Two of a spraying drone's four rotors turn clockwise, seen from above. Each has two of these blades, hinged so that they fold for transport.

1. Rotor diameter is 1,060 mm; the pivot is 42 mm from the rotor's axis.
2. The blade turns on a steel bush 11.9 mm across, between two plastic washers 32 mm across whose faces are 9.5 mm apart.
3. A 21 x 3 mm O-ring round the pivot, under the upper washer, provides light friction.
4. The hub's block stands 20 mm inboard of the pivot and reaches 18 mm to each side. The blade must swing 92 degrees either way past it.
5. Loaded hover: 75 N of lift a blade at 2,700 rpm. Peak: 135 N at 3,650 rpm.
6. It meets sun, rain, chemicals and the odd stalk of maize.

We need 4,000 a year, at a price that makes a broken blade a small matter.

Centrifugal pull and lift load the neck together. With about 0.12 kg centred 0.256 m from the axis, 3,650 rpm gives some 4.5 kN. The neck has about 155 mm², so the pull alone gives 29 MPa. The peak lift of 135 N acts about 0.31 m beyond the neck, which makes 42 Nm. Each degree that the blade rises lets the pull take back 19 Nm: the moulded 0.6 degrees take 11 Nm, and for the rest the neck bends up some 1.5 degrees more. Over about 25 mm of neck that strains its faces by 0.3%, which at 6 to 9 GPa adds 20 to 30 MPa. PA6-GF30, good for about 100 MPa when moist, carries the 50 to 60 MPa and is moulded complete; fatigue life is to be tested, with pull and lift together.

The eye is 9.3 mm thick, leaving 0.2 mm between the washers. It is cored from both faces to a 4.6 mm web, which avoids a thick lump that would sink. The upper groove takes the O-ring, which is squeezed by about 0.45 mm.

The neck stays about 38 mm wide until it is past the hub's block, so the blade can fold. Beyond that the chord grows to 85 mm and narrows toward the tip, while pitch falls from 16 to 6 degrees.

Thickness falls from 5.8 mm at the neck to 4.4 mm, and less at the tip; the underside is arched where the profile is deeper. The blade rises by 0.6 degrees, so centrifugal pull offsets part of the lift's bending.

The part in CadQuery (millimetres):

```python
"""Blade CW. hand: 1 turns anticlockwise, seen from above. x runs outward from the pivot, not from the rotor's axis; z is up from the middle of the eye."""

from math import radians, sqrt, tan
import cadquery as cq

Z = cq.Vector(0, 0, 1)
BLADE_EYE = 9.3
EYE_WEB = 4.6
EYE_GROOVE = (10.9, 15.2)
BLADE = [(7, 15.5, -15.5, 0, 6.2), (21, 19, -19, 0, 6.2), (32, 20, -21, 3, 6.4), (55, 23, -28, 12, 8), (90, 30, -43, 16, 7.5), (135, 33, -53, 15, 6.5),
         (175, 31, -50, 13, 5.5), (240, 28, -43, 10, 4.4), (340, 23, -34, 7.5, 3.6), (440, 17, -26, 6, 2.8), (470, 12, -24, 6, 2.4), (488, 5, -22, 6, 2)]
BLADE_LAND = 0.8
BLADE_NECK, BLADE_WALL, BLADE_THINS = 5.8, 4.4, (55, 135)  # its thickness at the root and further out, and between which stations it thins
BLADE_CONE = 0.6  # relieves the neck of bending


def turned(profile):
    """Revolves a sketch of (radius, height) about the z axis."""
    return cq.Workplane("XZ").placeSketch(profile).revolve(360, (0, 0, 0), (0, 1, 0))


def blade_rows():
    """The rows of BLADE with their corners eased, so that the loft runs fair."""
    return [BLADE[0], *[tuple(u + (v - u) * t for u, v in zip(a, b)) for a, b in zip(BLADE, BLADE[1:]) for t in (0.25, 0.75)], BLADE[-1]]


BLADE_SHARES = ((0, 0), (0.04, 0.45), (0.14, 0.83), (0.33, 1), (0.55, 0.85), (0.78, 0.48), (1, 0))  # along the chord, of the thickness


def blade_points(x, lead, trail, pitch, crown, hand):
    """A section's upper and lower face. Where the crown is higher than the wall, the underside is arched"""
    top, bottom, rise = [], [], max(0, x - BLADE[1][0]) * tan(radians(BLADE_CONE))
    wall = BLADE_NECK + (BLADE_WALL - BLADE_NECK) * min(1, max(0, (x - BLADE_THINS[0]) / (BLADE_THINS[1] - BLADE_THINS[0])))
    for u, t in BLADE_SHARES:
        y = lead + (trail - lead) * u
        top.append(cq.Vector(x, hand * y, rise + y * tan(radians(pitch)) + BLADE_LAND / 2 + (0.5 + min(pitch, 8) / 24) * (crown - BLADE_LAND) * t))
        bottom.append(top[-1] - Z * (BLADE_LAND + (min(crown, wall) - BLADE_LAND) * t))
    return top, bottom


def blade_section(*row):
    (top, bottom), steps = blade_points(*row), [sqrt(u) for u, _ in BLADE_SHARES]
    return cq.Wire.assembleEdges([
        cq.Edge.makeSpline(top, parameters=steps),
        cq.Edge.makeLine(top[-1], bottom[-1]),
        cq.Edge.makeSpline(bottom, parameters=steps),
        cq.Edge.makeLine(bottom[0], top[0]),
    ])


BLADE_EYE_PROFILE = [(6.1, -BLADE_EYE / 2), (17.85, -BLADE_EYE / 2), (18, 0), (17.85, BLADE_EYE / 2), (6.1, BLADE_EYE / 2), (6, 0)]
hand = -1

blade = cq.Workplane(obj=cq.Solid.makeLoft([blade_section(*row, hand) for row in blade_rows()], True))
eye = turned(cq.Sketch().polygon([*BLADE_EYE_PROFILE, BLADE_EYE_PROFILE[0]]))

inner, outer = EYE_GROOVE
groove = turned(
    cq.Sketch()
    .polygon([(inner, EYE_WEB / 2), (outer, EYE_WEB / 2), (outer + 0.2, 6), (inner - 0.2, 6), (inner, EYE_WEB / 2)])
    .vertices("<Y")
    .fillet(0.5)
)

# the eye is cored from both sides
result = blade.union(eye).cut(groove).cut(groove.mirror("XY"))
```
